Rear half of a transport robot's body cover, 800 a year, bumped daily. Ground datum midway between the wheels; draw the rear toward −y, with +x the robot's right.

- Whole body: 600 × 909, ends R1000, corners R148, from z 50.5
- M4 posts, tops at z 166.35: (±134, −409), (±262.5, −138/−285)
- Top cover: lies at z 169.85, edge 32 inside the outline; 3.5 tapping screws at (−98, −410), (42, −414), (193, −394)
- Battery door, 3 thick: half width 104 at z 67, 130 at z 156. The battery behind it is 160 wide, z 78 to 155.
- Lights: z 136 to 156, from the door to 44 degrees (foot) and 50 (top) round each corner; one lead each at 14 degrees, with a 7 × 4 plug
- Stop button: 58 × 35 oval, 24 degrees round the +x corner, z 86
- Charging studs, M6: x ±145, z 98
- Wheel linings: radius 102.5 at x ±300, tapering 1 degree toward the inside, about y 0, z 91
- Bumper: stands 8 outside the outline, z 27 to 50

So many windows, recesses and screw points in one curved skin call for a moulding. ABS takes the bumps, with a wall of 3.5 mm.

The sides lean in by 2 mm between z 50.5 and the crease at 157, about 1 degree, so the shell leaves its mould. The recess, the facets and the openings in the sides need slides. Above the crease, rounded to 4 mm, it slopes in to a flat ledge. The ledge rests on the posts and carries the top cover. Three small bosses under it give the tapping screws their depth.

Door and lights sit in a recess 4 to 6 mm deep, and stay behind the line of the bumper. Behind the recess the inside steps in as well, to keep the wall's thickness. Round the door that step lies 5.5 mm outside the door's outline. At 3.5 mm the wall would thin to about 1.8 along the recess's bevelled sides and foot; 2 mm further out, it keeps 3.5. The battery window is 8 mm smaller than the door's recess at the sides and foot, and its sill at z 75 lies below the battery.

The stop button's oval window widens outward, and the studs get 6.6 mm holes. The wheel cut-outs leave 0.4 mm round the linings. A small facet lies under each light, at most 0.5 mm deep, which leaves 3 mm of wall. A bolder one of 2.3 mm would leave 1.2, too thin for daily bumps.

CAD program (CadQuery, mm):

```python
"""Rear shell."""

import math
import cadquery as cq

SIDES = (1, -1)  # +x is the robot's right, -x its left
CLEAR = {3: 3.4, 4: 4.5, 5: 5.5, 6: 6.6, 8: 9}  # clearance holes
SINK = 2.24  # ISO 10642 head, in diameters
PILOT = 2.8  # for 3.5 mm tapping screws
sin, cos, tan = (lambda a, f=f: f(math.radians(a)) for f in (math.sin, math.cos, math.tan))
BODY_W, BODY_L, BODY_BOW, BODY_CORNER = 600, 909, 1000, 148
SKIRT_Z, CREASE_Z, CREASE_R, RIM_Z, RIM_IN = 50.5, 157, 4, 171, 31
WALL, LEAN = 3.5, 2  # the wall leans in from skirt to crease, for draft
LEDGE_IN = 47  # the slot cover lies on this ledge
BAND_IN, BAND_TOP, BEVEL = 6, 156, 5  # recess of the panel and the lenses
PANEL_Z = 67
PANEL_R = 14
PANEL_LEDGE = 8
PANEL_X = {"front": (162, 201), "rear": (104, 130)}  # half width at the foot and at the top
LENS_Z = 136
LENS_END = (44, 50)  # degrees round the corner, at the foot and at the top
STRIP_START = 12  # LED strip behind the lens
STRIP_WIRE = 9
SCOOP_Z, SCOOP_DEEP, SCOOP_X = (84, 116, 121), 0.3, 212  # shallow facet under each lens; it cuts at most 0.5 into the wall
OVAL_Z = 86
OVAL_L = 58
OVAL_H = 35
OVAL_ANGLE = 24  # degrees round the corner
CONTACT_X = 145
CONTACT_Z = 98
ARCH_R = 100
ARCH_Z = 91
ARCH_T = 2.5
ARCH_X = 246
ARCH_DRAFT = 1
COVER_POSTS = [(s * 262.5, y) for s in SIDES for y in (-138, -285)]
COVER_BOSSES = [(-98, -410), (42, -414), (193, -394)]
SHELL_POSTS = [(s * 134, -409) for s in SIDES]  # under the slot cover
PAN_Z = 25
PAN_T = 6.35
FLOOR = PAN_Z + PAN_T
POST_H = 135  # standoffs under the shells and the electronics tray
LEDGE_Z = FLOOR + POST_H
SLOT_Z = LEDGE_Z + WALL

# Centre of the corner arc of the bowed outline, and the angle at which it meets the bow
CORNER_X = BODY_W / 2 - BODY_CORNER
CORNER_ANGLE = math.degrees(math.asin(CORNER_X / (BODY_BOW - BODY_CORNER)))
CORNER_Y = BODY_L / 2 - BODY_BOW + (BODY_BOW - BODY_CORNER) * cos(CORNER_ANGLE)


def outline(inset, z):
    """Straight sides, bowed ends and round corners, set in by inset."""
    r, end = BODY_CORNER - inset, BODY_L / 2 - inset
    (x0, y0), (x1, y1), (x2, y2) = (
        (CORNER_X + r * sin(a), CORNER_Y + r * cos(a)) for a in (90, 45 + CORNER_ANGLE / 2, CORNER_ANGLE)
    )
    return (
        cq.Workplane("XY", origin=(0, 0, z))
        .moveTo(x0, -y0)
        .lineTo(x0, y0)
        .threePointArc((x1, y1), (x2, y2))
        .threePointArc((0, end), (-x2, y2))
        .threePointArc((-x1, y1), (-x0, y0))
        .lineTo(-x0, -y0)
        .threePointArc((-x1, -y1), (-x2, -y2))
        .threePointArc((0, -end), (x2, -y2))
        .threePointArc((x1, -y1), (x0, -y0))
        .wire()
        .val()
    )


def hull(*rows):
    """The body's outline, lofted through rows of (inset, z)."""
    return cq.Workplane(obj=cq.Solid.makeLoft([outline(inset, z) for inset, z in rows], True))


def lean_at(z):
    return LEAN * (z - SKIRT_Z) / (CREASE_Z - SKIRT_Z)


def slab(x0, x1, y0, y1, z0, z1):
    return cq.Workplane("XY", origin=(x0, y0, z0)).box(x1 - x0, y1 - y0, z1 - z0, centered=False)


def beyond(origin, normal):
    """All that lies on the normal's side of a plane."""
    return cq.Workplane(cq.Plane(origin, normal=normal)).box(1000, 1000, 1000, centered=(True, True, False))


def between(plane, *sections):
    """A ruled solid through sections of (sketch, (x, y, height over the plane))."""
    return cq.Workplane(plane).placeSketch(*(s.moved(cq.Location(cq.Vector(*p))) for s, p in sections)).loft(ruled=True)


def oval(length, height):
    return cq.Sketch().slot(length - height, height)


def corner_plane(angle, z, inset=0.0):
    """On the corner at +x and -y, angle degrees round from -y: x along the wall, y up, z outward."""
    r = BODY_CORNER - inset
    return cq.Plane(
        (CORNER_X + r * sin(angle), -CORNER_Y - r * cos(angle), z),
        (cos(angle), sin(angle), 0),
        (sin(angle), -cos(angle), 0),
    )


def contact_plane(side):
    r = BODY_BOW - lean_at(CONTACT_Z)
    angle = math.degrees(math.asin(side * CONTACT_X / r))
    return cq.Plane(
        (r * sin(angle), BODY_BOW - BODY_L / 2 - r * cos(angle), CONTACT_Z),
        (cos(angle), sin(angle), 0),
        (sin(angle), -cos(angle), LEAN / (CREASE_Z - SKIRT_Z)),
    )


def panel_face(grow, top):
    """The panel's trapezium, seen from outside."""
    foot, head = PANEL_X["rear"]
    slope = (head - foot) / (BAND_TOP - PANEL_Z)
    (x0, z0), (x1, z1) = (
        (foot + grow * math.hypot(1, slope) + slope * (z - PANEL_Z), z) for z in (PANEL_Z - grow, top)
    )
    return (
        cq.Sketch()
        .polygon([(-x0, z0), (x0, z0), (x1, z1), (-x1, z1), (-x0, z0)])
        .vertices("<Y")
        .fillet(PANEL_R + grow)
    )


def panel_prism(grow, top, flare=0.0):
    """The trapezium drawn through the wall; flare widens it for each mm outward."""
    depths = (BODY_L / 2 - 45, BODY_L / 2 + 10)
    return between("XZ", *((panel_face(grow + flare * (y - BODY_L / 2 + BAND_IN), top), (0, 0, y)) for y in depths))


def lens_zone(grow=0.0, flare=0.0):
    """The stretch of the +x corner that a lens takes, up to its slanted outer end."""
    foot, top = (corner_plane(a, z, BAND_IN) for a, z in zip(LENS_END, (LENS_Z, BAND_TOP)))
    along = (top.origin - foot.origin).cross((foot.zDir + top.zDir).normalized() + foot.xDir * flare).normalized()
    along = along if along.dot(foot.xDir) > 0 else along * -1
    return slab(PANEL_X["rear"][0], 320, -480, -270, 110, 175).cut(beyond(foot.origin + along * grow, along))


def arch_cone(radius, side=1):
    """The wheel arch's surface, with draft toward the inside."""
    x0, x1 = ARCH_X - 14, BODY_W / 2 + 20
    r0, r1 = (radius + (x - BODY_W / 2) * tan(ARCH_DRAFT) for x in (x0, x1))
    return cq.Solid.makeCone(r0, r1, x1 - x0, cq.Vector(side * x0, 0, ARCH_Z), cq.Vector(side, 0, 0))


def oval_window():
    return between(
        corner_plane(OVAL_ANGLE, OVAL_Z),
        (oval(OVAL_L - 5, OVAL_H - 2), (3, 0, -9)),
        (oval(OVAL_L + 11, OVAL_H + 6), (-2, 0, 3)),
    )


def panel_window():
    return panel_prism(-PANEL_LEDGE, BAND_TOP - 0.6, tan(2))


def shell_room():
    """The inside of a shell: it steps in behind the recess, and never out again on the way up."""
    inner, step = WALL + lean_at(CREASE_Z - 2.5), BAND_IN + WALL
    band = lens_zone(WALL + 2).intersect(slab(0, 320, -480, -270, LENS_Z - WALL - 2, RIM_Z))
    bulge = (
        panel_prism(WALL + 2, RIM_Z)  # 2 further out, so that the wall keeps its thickness at the recess's bevel
        .union(band)
        .union(band.mirror("YZ"))
        .cut(hull((step - 0.3, SKIRT_Z), (step + 0.9, RIM_Z + 1)))
    )
    return (
        hull((WALL + lean_at(10), 10), (inner, CREASE_Z - 2.5), (RIM_IN, LEDGE_Z))
        .union(hull((LEDGE_IN, LEDGE_Z - 1), (LEDGE_IN + 0.2, SLOT_Z)))
        .cut(bulge)
    )


def panel_bevel():
    """It widens outward from the panel's slanted edges, which lie further back at the top."""
    foot, head = (BODY_L / 2 - BAND_IN - x ** 2 / BODY_BOW / 2 for x in PANEL_X["rear"])
    lean = (foot - head) / (BAND_TOP - PANEL_Z)
    edges = cq.Plane((0, -foot - lean * PANEL_Z, 0), (1, 0, 0), (0, -1, lean))
    return between(edges, *((panel_face(0.8 + 0.45 * out, CREASE_Z + 6), (0, 0, out)) for out in (-4, 30)))


def corner_scoop():
    (low, deep, high), (foot, head) = SCOOP_Z, PANEL_X["front"]
    scoop = slab(170, 320, -480, -330, low - 8, high + 1).intersect(
        beyond((SCOOP_X, -428, deep), (1, -0.6, (head - foot) / (BAND_TOP - PANEL_Z) * -1))
    )
    wall = hull((-0.6, low - 9), (lean_at(deep) + SCOOP_DEEP + 1.4, deep), (-0.6, high + 2))
    return scoop.cut(wall.translate((3, 0, 0)))


def recess():
    panel = panel_bevel().cut(
        hull((-3, 30), (-3, PANEL_Z - BEVEL), (BAND_IN, PANEL_Z - 0.3), (BAND_IN, BAND_TOP), (-2, BAND_TOP + 0.8), (-2, 180))
    )
    lens = lens_zone(0, 0.7).cut(
        hull((-3, 100), (-3, LENS_Z - BEVEL - 2), (BAND_IN, LENS_Z), (BAND_IN, BAND_TOP), (-2, BAND_TOP + 0.8), (-2, 180))
    )
    return panel.union(lens).union(lens.mirror("YZ"))


part = (
    hull((0, SKIRT_Z), (LEAN, CREASE_Z), (RIM_IN - 0.5, RIM_Z))
    .edges(cq.selectors.BoxSelector((-400, -500, CREASE_Z - 0.1), (400, 500, CREASE_Z + 0.1)))
    .fillet(CREASE_R)
    .cut(slab(-320, 320, 0, 480, 0, 200))
)
for s in SIDES:
    part = part.cut(arch_cone(ARCH_R + ARCH_T + 0.4, s))
scoop = corner_scoop()
part = (
    part.cut(hull((RIM_IN + 0.6, SLOT_Z), (RIM_IN + 0.5, RIM_Z + 1)))
    .cut(shell_room())
    .cut(recess())
    .cut(panel_window())
    .cut(oval_window())
    .cut(scoop)
    .cut(scoop.mirror("YZ"))
)

# the LED strips' leads
wire = corner_plane(STRIP_START + 2, (LENS_Z + BAND_TOP) / 2, BAND_IN).origin
for s in SIDES:
    part = part.cut(
        cq.Workplane("XZ", origin=(s * wire.x, wire.y, wire.z)).circle(STRIP_WIRE / 2).extrude(10, both=True)
    )

for x, y in COVER_BOSSES:
    part = part.union(cq.Workplane(obj=cq.Solid.makeCone(3.2, 3.4, 6, cq.Vector(x, y, LEDGE_Z - 6))))
ledge = cq.Workplane("XY", origin=(0, 0, LEDGE_Z))
part = part.cut(ledge.pushPoints(COVER_BOSSES).circle(PILOT / 2).extrude(7, both=True))
part = part.cut(
    cq.Workplane("XY", origin=(0, 0, LEDGE_Z)).pushPoints(COVER_POSTS).circle(CLEAR[4] / 2).extrude(5, both=True)
)
part = (
    part.copyWorkplane(cq.Workplane("XY", origin=(0, 0, SLOT_Z)))
    .pushPoints(SHELL_POSTS)
    .cskHole(CLEAR[4], SINK * 4, 90, 5)
)

for s in SIDES:
    part = part.cut(cq.Workplane(contact_plane(s)).workplane(offset=1).circle(CLEAR[6] / 2).extrude(-8))

result = part
```
